A robot gantry stands on four short plinths, and each column bolts down onto its plinth through this part.

- Below: the part is joined for good to the upper end of a 300 mm square steel tube with a 10 mm wall, centred on it.
- Above: a column foot, 350 mm square and 25 mm thick, with four 22 mm holes on a 270 mm square. M20 × 50 bolts with 3 mm washers come from above.
- The tube is closed underneath, so nothing can be held from inside.
- Anchor nuts, 24 mm across flats, sit lower down on a 410 mm square and are tightened straight from above.
- Load per column: 4 kN down, and 200 N sideways acting 2.5 m up, in any direction.
- Dry hall.
- 160 a year.

The bolts need threads in the part itself: their centres lie only 5 mm inside the tube's inner faces, and no nut could be reached. I use a 25 mm S235 plate, which welds readily to the tube. An M20 × 50 bolt passes 3 mm of washer and 25 mm of foot, so 22 mm engages, more than one diameter, and its tip stays inside the plate.

The sideways load gives 200 × 2.5 = 500 Nm, or at worst, across the corners, 500/0.38 = 1.3 kN on one bolt, so the thread sets the thickness.

At 350 mm square the plate matches the foot and overhangs the tube by 25 mm all round, which leaves a ledge for the fillet weld. Its corners stay over 40 mm from the anchors' centres, clear of a socket. It is plasma cut, with R4 corners and edges ground 0.5 mm for hands and paint, then drilled and tapped through in a jig.

The model, in FreeCAD:

```python
"""Plinth plate."""

import FreeCAD as App
import Part
from FreeCAD import Vector

DRESSED = 0.5  # cut edges are ground off before welding, for the hand and the paint
FOOT, FOOT_T, FOOT_BOLTS = 350, 25, 270


def grid_of(x, y=None):
    return [(a * x / 2, b * (y or x) / 2) for a, b in ((1, 1), (-1, 1), (-1, -1), (1, -1))]


def on_top(points, z):
    return [Vector(x, y, z) for x, y in points]


def drilled(body, places, d, depth):
    return body.cut([Part.makeCylinder(d / 2, depth, p, Vector(0, 0, -1)) for p in places])


def dress(body):
    """Breaks the cut edges at both ends along z."""
    levels = [e.CenterOfMass.z for e in body.Edges]
    low, high = min(levels), max(levels)
    ends = [e for e, z in zip(body.Edges, levels) if z - low < 1e-4 or high - z < 1e-4]
    return body.makeChamfer(DRESSED, ends)


size = (FOOT, FOOT)
thickness = FOOT_T
holes = grid_of(FOOT_BOLTS)
d = 20

plate = Part.makeBox(*size, thickness, Vector(-size[0] / 2, -size[1] / 2, 0))
corners = [e for e in plate.Edges if abs(e.CenterOfMass.z - thickness / 2) < 1e-4]
plate = plate.makeFillet(4, corners)
plate = dress(plate)
plate = drilled(plate, on_top(holes, thickness), d, thickness)

result = plate
Part.show(result)
```
